A 6.4 kg drone battery is lowered by its handle between two of these, which must steer it onto its plug and carry its weight. With z from the battery's floor and y from its centre line, the case is 144 mm to each side at the floor and widens upward by 1°; a ridge in the middle of each side stands 6 mm proud and grows from about 12 to 16 mm wide over 172 mm of height. The frame beam's inner face is at y = 165, from z = 102 to 142, with another housing directly above it. That housing also comes down on one side, 18 mm from the ridge's middle, and under the beam a brace stands from y = 159.5 outward. Two M5 bolts that also hold a bracket outside come through the beam at z = 109 and 135, on the ridge's middle. Landing at 3 g puts 94 N on each side; output is 20,000 a year, used outdoors and hosed down.

The beam ends 102 mm above the battery's floor, so this piece has to hang below it and still hold a foot under the case. I mould channel and foot together in PA6-GF30, 34 mm wide.

The channel follows the 1° taper with 0.4 mm of play. The battery is therefore located closely only when seated; lifting it opens the gap at once, so it does not jam. The top of the channel is flared as a lead-in.

The foot reaches in to y = 136, which puts 8 mm under the case's side and 14 mm under the ridge. At about 25 mm from the beam, 94 N makes only 2.4 N m, which the two bolts hold easily.

Their nuts sit in hexagonal pockets and cannot turn, so only the outside needs a tool. Below the beam the block is cut back to a 3.4 mm wall round the channel, and pockets lighten the part beside the beam.

The part in build123d (millimetres):

```python
"""Battery guide. A channel that tapers as the battery's ridge does, with a foot for the battery to stand on; x and y from the battery's middle, its floor at z = 368"""

import math
from build123d import *

def rect(x0, x1, y0, y1, r=0):
    """An outline is a list of corners (x, y, radius)."""
    return [(x0, y0, r), (x1, y0, r), (x1, y1, r), (x0, y1, r)]


def mirrored(half):
    """The whole outline from its half with y > 0."""
    return [*half, *[(x, -y, r) for x, y, r in reversed(half)]]


Y = Vector(0, 1, 0)
Z = Vector(0, 0, 1)
DRAFT = 1  # moulded walls
CLEAR = {3: 3.4, 4: 4.5, 5: 5.5, 6: 6.6}
BEAM_Y = 175
BEAM_Z = 490
BEAM_W = 20
BEAM_H = 40
BEAM_TOP, BEAM_FACE = BEAM_Z + BEAM_H / 2, BEAM_Y + BEAM_W / 2
BOLT_PAIR = (-13, 13)
BAY_HALF = 148
KNEE_Z = BEAM_TOP - BEAM_H
TAIL_TOP = 539
BATTERY_PLAN = mirrored([(44, 147, 6), (10, 147, 1), (8, 153, 1), (-8, 153, 1), (-10, 147, 1), (-45, 147, 6)])
BATTERY_FLOOR = 368
BATTERY_RIM = TAIL_TOP + 0.8
RAIL_PLAY, RAIL_HALF, RAIL_WALL, RAIL_FOOT, RAIL_SEAT, RAIL_TOP = 0.4, 17, 3.4, 136, 2.5, BEAM_TOP - 0.2  # the battery's guides


def corners(points):
    """Each corner (x, y, radius) of an outline with the directions in and out."""
    spots = [Vector(p[0], p[1]) for p in points]
    for k, p in enumerate(spots):
        yield p, (p - spots[k - 1]).normalized(), (spots[(k + 1) % len(spots)] - p).normalized(), points[k][2]


def inset(points, by):
    """The outline moved inward, with its corner radii following."""
    way = math.copysign(1, sum(a[0] * b[1] - a[1] * b[0] for a, b in zip(points, [*points[1:], points[0]])))
    moved = []
    for p, a, b, r in corners(points):
        q = p + Z.cross(a + b) * (way * by / (1 + a.dot(b)))
        moved.append((q.X, q.Y, r and max(r - by * math.copysign(1, way * a.cross(b).Z), 0.4)))
    return moved


def outline(points):
    """A closed wire through corners (x, y, radius)."""
    turns, edges = [], []
    for p, a, b, r in corners(points):
        half = math.acos(max(-1, min(1, a.dot(b)))) / 2
        run = r * math.tan(half)
        turns.append((p - a * run, p + (b - a).normalized() * (r / math.cos(half) - r) if r else None, p + b * run))
    for (start, mid, end), following in zip(turns, [*turns[1:], turns[0]]):
        if mid is not None:
            edges.append(Edge.make_three_point_arc(start, mid, end))
        edges.append(Edge.make_line(end, following[0]))
    return Wire(edges)


def lofted(levels, plane=Plane.XY):
    """A ruled loft through outlines at heights: (height, corners)."""
    return Solid.make_loft([plane.offset(z) * outline(points) for z, points in levels], ruled=True)


def prism(points, z0, z1, plane=Plane.XY):
    return Solid.extrude(Face(plane.offset(z0) * outline(points)), plane.z_dir * (z1 - z0))


def lean(length, angle):
    return abs(length) * math.tan(math.radians(angle))


def drafted(points, z0, z1, angle=DRAFT, plane=Plane.XY):
    """An extrusion that has the outline at z0 and narrows toward z1."""
    return lofted([(z0, points), (z1, inset(points, lean(z1 - z0, angle)))], plane)


def peg(at, along, d, length, angle=0):
    """A round feature, d across at its root, that narrows by its draft."""
    seat = Plane(origin=at, z_dir=along)
    return Solid.make_cone(d / 2, d / 2 - lean(length, angle), length, seat) if angle else Solid.make_cylinder(d / 2, length, seat)


def cut(*solids):
    for solid in solids:
        add(solid, mode=Mode.SUBTRACT)


def polar(r, angle):
    return r * math.cos(math.radians(angle)), r * math.sin(math.radians(angle))


def hexagon(flats):
    return [(*polar(flats / math.sqrt(3), angle), 0) for angle in range(0, 360, 60)]


def battery_guide_skin():
    """The battery's side with the guide's wall on it."""
    return drafted(inset(BATTERY_PLAN, -RAIL_PLAY - RAIL_WALL), BATTERY_RIM, BATTERY_FLOOR - 10)


def battery_guide_blank():
    return drafted(rect(-RAIL_HALF, RAIL_HALF, BATTERY_FLOOR - 5, RAIL_TOP, 2), BEAM_W - BEAM_FACE, -RAIL_FOOT, 0.6, Plane.XZ)


def battery_guide_relief():
    """Below the beam only the channel is left."""
    return drafted(rect(-30, 30, 300, KNEE_Z + 0.5), BEAM_W - BEAM_FACE, -RAIL_FOOT, 0.6, Plane.XZ) - battery_guide_skin()


def battery_guide_pockets():
    pockets = [rect(-4.5, 4.5, BEAM_Z - 5.5, BEAM_Z + 5.5, 1), *[rect(x - 3.5, x + 3.5, BEAM_Z - 16.5, BEAM_Z + 16.5, 1) for x in (-10.5, 10.5)]]
    return [drafted(pocket, BEAM_W - BEAM_FACE, -RAIL_FOOT, DRAFT, Plane.XZ) - battery_guide_skin() for pocket in pockets]


way = lambda z, out: (z, inset(BATTERY_PLAN, lean(BATTERY_RIM - z, DRAFT) - RAIL_PLAY - out))
back, heel = BEAM_FACE - BEAM_W, max(y for _, y, _ in way(BATTERY_FLOOR, -RAIL_PLAY)[1])
foot = [(RAIL_FOOT - 1, BATTERY_FLOOR - lean(heel + 1 - RAIL_FOOT, 0.6), 0), (back, BATTERY_FLOOR + lean(back - heel, 0.6), 0)]
with BuildPart() as part:
    add(battery_guide_blank())
    cut(battery_guide_relief(), *battery_guide_pockets())
    cut(lofted([way(BATTERY_FLOOR - 1, 0), way(RAIL_TOP - 3.5, 0), way(RAIL_TOP + 0.1, 1.6)]) & prism([*foot, (back, 600, 0), (RAIL_FOOT - 1, 600, 0)], -30, 30, Plane.YZ))
    for z in BOLT_PAIR:  # the bolts of the bracket outside hold it; their nuts lie in it
        cut(peg((0, back, BEAM_Z + z), -Y, CLEAR[5], RAIL_SEAT), Pos(0, 0, BEAM_Z + z) * drafted(hexagon(8.1), RAIL_SEAT - back, -BAY_HALF, -0.6, Plane.XZ))

result = part.part
```
